The cap of a block plane clamps the blade and fills the user's palm. Distances run back from the cutting edge and up from the blade's top face. A fixed screw at 45.5 mm has a 6 mm shank and a 9.8 mm head whose underside is 5.8 mm up; the cap must hook under it and lift off without removing it. An M10 × 1 clamp screw at 69 mm pushes down on the blade with 740 N. Its 20 mm head starts 16.5 mm up and must be free to turn. The cap's front has to press the blade near the edge, where the bed backs it from 4 to 26 mm, and let shavings ride over. Side walls stand 44 mm apart. The palm pushes with 200 N, forward and down. 20,000 a year are wanted.

Clamping bends the cap over the fixed screw: 740 N × 23.5 mm = 17.4 N·m. That calls for depth at the keyhole, so the underside lies 0.5 mm above the blade and the iron under the screw's head is 5.3 mm deep. I estimate 160 MPa at the slot's end against 250 MPa for grey iron. Die-cast zinc would creep under a clamp left tight.

The keyhole's 10.5 mm entry passes the head. Slid 9 mm forward, the cap holds it over a 6.5 mm slot, with 1.65 mm of bearing each side. A 4 mm wide land, starting 11 mm behind the edge, is the only contact at the front, and the nose above it curves up for the shavings.

The clamp screw's boss is 10 mm high, one diameter of thread. Behind it a dome with 3.6 mm walls fits the palm. It is hollow and open to the front and below, so a sand core can form it. Cast faces are painted.

The model, in FreeCAD:

```python
"""Cap. x (or u) runs back from the cutting edge and z (or n) up from the bed under the blade, whose top face is at z = BLADE_T."""

import FreeCAD as App
import Part
from FreeCAD import Vector
import math

DRAFT = 1.5
ROOT = 2
BLADE_T = 2.2
CAP_W, CAP_UNDER, CAP_WALL = 41, 2.7, 3.6  # the underside lies close over the blade, for a deep section at the keyhole
NOSE_U, NOSE_LAND, NOSE_H = 11, 4, 5.5
DOME_U, DOME_TOP, DOME_R = 83.5, 29.5, 29
RIM_LINE, RIM_ROUND = [(19, 8.5), (45, 10.5), (62, 11.8), (77, 16), (90, 24.5), (97, 33)], 1.2
PANEL_U, PANEL_N, PANEL_W, NOSE_N = 29, 7.3, 32.5, 7.7
WAIST_U, BRIDGE_U, BRIDGE_W = 58, 76, 24
LABEL_U, LABEL_L, LABEL_W, LABEL_DEPTH = 22.5, 7.5, 27, 0.5
CHEQUER_PITCH, CHEQUER_H = 2.2, 0.25
KEY_U, KEY_D, KEY_SLOT, BEAD_W, BEAD_N = 36.5, 10.5, 6.5, 1.5, 8
KIDNEY_R, KIDNEY_W, KIDNEY_SWEEP = 11, 4, 60
CAP_BOSS_D, CAP_BOSS_N = 16, CAP_UNDER + 10  # the boss is high enough for one diameter of thread
CLAMP_U = 69
CLAMP_D = 10
FULCRUM_U = 45.5
HEAD_D = 9.8

Z = Vector(0, 0, 1)


def polar(radius, angle):
    return Vector(radius * math.cos(math.radians(angle)), radius * math.sin(math.radians(angle)), 0)


def directions(corners, i):
    """The directions of the outline before and after corner i."""
    points = [Vector(x, y, 0) for x, y, _ in corners]
    before = (points[i] - points[i - 1]).normalize()
    after = (points[(i + 1) % len(points)] - points[i]).normalize()
    return before, after


def rounded(corners):
    """A closed wire from corners (x, y, radius)."""
    bends = []
    for i, (x, y, radius) in enumerate(corners):
        before, after = directions(corners, i)
        corner = Vector(x, y, 0)
        half = before.getAngle(after) / 2
        reach = radius * math.tan(half)
        middle = corner + (after - before).normalize() * (radius / math.cos(half) - radius)
        bends.append((corner - before * reach, middle, corner + after * reach))
    edges = []
    for i, (start, middle, end) in enumerate(bends):
        if corners[i][2]:
            edges.append(Part.Arc(start, middle, end).toShape())
        edges.append(Part.LineSegment(end, bends[(i + 1) % len(bends)][0]).toShape())
    return Part.Wire(edges)


def tapered(corners, depth, taper):
    """A block from the nose's flat, on rounded corners in counterclockwise order, narrower towards its far end, or wider if the taper is negative."""
    inset = abs(depth) * math.tan(math.radians(taper))
    far = []
    for i, (x, y, radius) in enumerate(corners):
        before, after = directions(corners, i)
        shift = (after - before) * (inset / before.cross(after).z)
        far.append((x + shift.x, y + shift.y, radius - inset))
    near_wire = rounded(corners).translated(Vector(0, 0, NOSE_N))
    far_wire = rounded(far).translated(Vector(0, 0, NOSE_N + depth))
    return Part.makeLoft([near_wire, far_wire], True, True)


def dome(wall, front):
    """The cap's outer form, or the room one wall inside it: a vault from u = front, with a round end."""
    lean = polar(DOME_R, 2 * DRAFT)
    centre = Vector(DOME_U, CAP_W / 2 - lean.x, CAP_UNDER - lean.y)
    radius, top = DOME_R - wall, DOME_TOP - 1.3 * wall - 1
    foot, crown = (
        Vector(DOME_U, centre.y + (radius**2 - (n - centre.z) ** 2) ** 0.5, n) for n in (CAP_UNDER, top)
    )
    middle = centre + (foot + crown - centre * 2).normalize() * radius
    arc = Part.Arc(foot, middle, crown).toShape()
    lines = Part.makePolygon([crown, Vector(DOME_U, 0, top), Vector(DOME_U, 0, CAP_UNDER), foot])
    half = Part.Face(Part.Wire([arc] + lines.Edges))

    axis = Vector(DOME_U, 0, 0)
    round_end = half.revolve(axis, Vector(0, 0, -1), 180)
    vault = [face.extrude(Vector(front - DOME_U, 0, 0)) for face in (half, half.rotated(axis, Z, 180))]
    return round_end.fuse(vault).removeSplitter()


def kidney(n, grow=0):
    """The outline of the kidney slot at height n."""
    half = KIDNEY_W / 2 + grow
    inner, outer = KIDNEY_R - half, KIDNEY_R + half
    start, end = 180 - KIDNEY_SWEEP / 2, 180 + KIDNEY_SWEEP / 2
    arcs = [
        (polar(outer, start), polar(outer, 180), polar(outer, end)),
        (polar(outer, end), polar(KIDNEY_R, end) + polar(half, end + 90), polar(inner, end)),
        (polar(inner, end), polar(inner, 180), polar(inner, start)),
        (polar(inner, start), polar(KIDNEY_R, start) + polar(half, start - 90), polar(outer, start)),
    ]
    origin = Vector(CLAMP_U, 0, n)
    return Part.Wire([Part.Arc(*[origin + point for point in arc]).toShape() for arc in arcs])


def cap_boss():
    cone = Part.makeCone(
        CAP_BOSS_D / 2 + 0.8, CAP_BOSS_D / 2, CAP_BOSS_N - CAP_UNDER, Vector(CLAMP_U, 0, CAP_UNDER)
    )
    return cone.makeFillet(1.5, [max(cone.Edges, key=lambda e: e.CenterOfMass.z)])


def cap_form():
    """The cap without its hollow, clamp screw's boss and holes."""
    spline = Part.BSplineCurve()
    spline.interpolate([Vector(u, -CAP_W, n) for u, n in RIM_LINE[::-1]])
    rim = spline.toShape()
    start, tangent = rim.valueAt(rim.LastParameter), rim.tangentAt(rim.LastParameter)
    nose = Vector(NOSE_U, -CAP_W, NOSE_H)
    chord = nose - start
    # The middle of an arc tangent to the rim lies halfway between the tangent and the chord
    towards = (tangent + Vector(chord).normalize()).normalize()
    middle = start + towards * (chord.Length**2 / (2 * towards.dot(chord)))
    lines = Part.makePolygon(
        [
            nose,
            Vector(0, -CAP_W, NOSE_H),
            Vector(0, -CAP_W, 40),
            Vector(RIM_LINE[-1][0], -CAP_W, 40),
            Vector(RIM_LINE[-1][0], -CAP_W, RIM_LINE[-1][1]),
        ]
    )
    outline = Part.Wire([rim, Part.Arc(start, middle, nose).toShape()] + lines.Edges)
    above_rim = Part.Face(outline).extrude(Vector(0, 2 * CAP_W, 0))
    form = dome(0, NOSE_U).cut(above_rim)
    form = form.makeFillet(RIM_ROUND, [e for e in form.Edges if isinstance(e.Curve, Part.BSplineCurve)])

    # Flat of the nose with its label field, and the sunk panel between the side ribs
    for u, inset, depth, taper in ((0, 0, 15, -2 * DRAFT), (PANEL_U, 0.1, PANEL_N - NOSE_N, 20)):
        half = [(u, PANEL_W / 2 - inset, 1), (WAIST_U, PANEL_W / 2 - inset, 20), (BRIDGE_U + 2, BRIDGE_W / 2 - inset, 1)]
        form = form.cut(tapered([(x, -y, r) for x, y, r in half] + half[::-1], depth, taper))
    label = [(LABEL_U + i * LABEL_L / 2, j * LABEL_W / 2, 1) for i, j in ((-1, -1), (1, -1), (1, 1), (-1, 1))]
    form = form.cut(tapered(label, -LABEL_DEPTH, 30))

    # Beads round keyhole and kidney slot, the seams of the round ones turned to where they overlap
    for u, d, turn in ((KEY_U, KEY_D + 2 * BEAD_W, 0), (FULCRUM_U, HEAD_D + BEAD_W, 180)):
        bead = Part.makeCone(d / 2 + 0.3, d / 2 - 0.3, BEAD_N - PANEL_N, Vector(u, 0, PANEL_N))
        form = form.fuse(bead.rotated(Vector(u, 0, 0), Z, turn))
    grow = BEAD_W + 0.3
    slope = (BEAD_N - PANEL_N) * math.tan(math.radians(30))
    form = form.fuse(Part.makeLoft([kidney(PANEL_N, grow), kidney(BEAD_N, grow - slope)], True, True))

    # Root fillet of the clamp screw's boss
    r = CAP_BOSS_D / 2
    root = rounded([(0, 0, 0), (r + 4, 0, 0), (r + 4, 0.05, 0), (r + 0.7, 0.05, ROOT), (r, 3, 0), (0, 3, 0)])
    root = Part.Face(root).rotated(Vector(0, 0, 0), Vector(1, 0, 0), 90)
    root = root.translated(Vector(CLAMP_U, 0, PANEL_N - 0.1))
    form = form.fuse(root.revolve(Vector(CLAMP_U, 0, 0), Z, 360)).removeSplitter()

    # Chequering on what is left of the panel
    level = [f for f in form.Faces if isinstance(f.Surface, Part.Plane) and abs(f.CenterOfMass.z - PANEL_N) < 0.01]
    panel = max(level, key=lambda f: f.Area)
    reach = int(PANEL_W / CHEQUER_PITCH)
    spots = [
        (PANEL_U + i * CHEQUER_PITCH / 2, j * CHEQUER_PITCH / 2)
        for i in range(2 * reach)
        for j in range(-reach, reach + 1)
        if (i + j) % 2
    ]

    def is_free(spot):
        point = Part.Vertex(spot[0], spot[1], PANEL_N)
        return (
            panel.distToShape(point)[0] < 1e-6
            and min(w.distToShape(point)[0] for w in panel.Wires) > CHEQUER_PITCH / 2
        )

    corner = (CHEQUER_PITCH - 0.2) / 2
    tip = corner - CHEQUER_H * math.tan(math.radians(66)) * math.sqrt(2)
    squares = [
        Part.makePolygon([polar(size, 90 * k) + Vector(0, 0, n) for k in range(4)], True)
        for size, n in ((corner, PANEL_N), (tip, PANEL_N + CHEQUER_H))
    ]
    peak = Part.makeLoft(squares, True, True)
    peaks = [peak.translated(Vector(x, y, 0)) for x, y in spots if is_free((x, y))]
    return form.fuse(peaks)


land = Part.makeBox(NOSE_LAND, CAP_W - 1, CAP_UNDER - BLADE_T, Vector(NOSE_U, -(CAP_W - 1) / 2, BLADE_T))

up = Vector(0, 0, CAP_BOSS_N)
side = KEY_SLOT / 2
slot_lines = Part.makePolygon(
    [Vector(FULCRUM_U, side, 0), Vector(KEY_U, side, 0), Vector(KEY_U, -side, 0), Vector(FULCRUM_U, -side, 0)]
)
slot_end = Part.Arc(Vector(FULCRUM_U, -side, 0), Vector(FULCRUM_U + side, 0, 0), Vector(FULCRUM_U, side, 0))
slot = Part.Face(Part.Wire(slot_lines.Edges + [slot_end.toShape()])).extrude(up)
keyhole = Part.makeCylinder(KEY_D / 2, CAP_BOSS_N, Vector(KEY_U, 0, 0)).fuse(slot)
clamp_hole = Part.makeCylinder(CLAMP_D / 2, CAP_BOSS_N, Vector(CLAMP_U, 0, 0))

cap = cap_form().cut(dome(CAP_WALL, BRIDGE_U))
cap = cap.fuse(cap_boss()).fuse(land)
cap = cap.cut(keyhole).cut(Part.Face(kidney(0)).extrude(up)).cut(clamp_hole)

result = cap.removeSplitter()
Part.show(result)
```
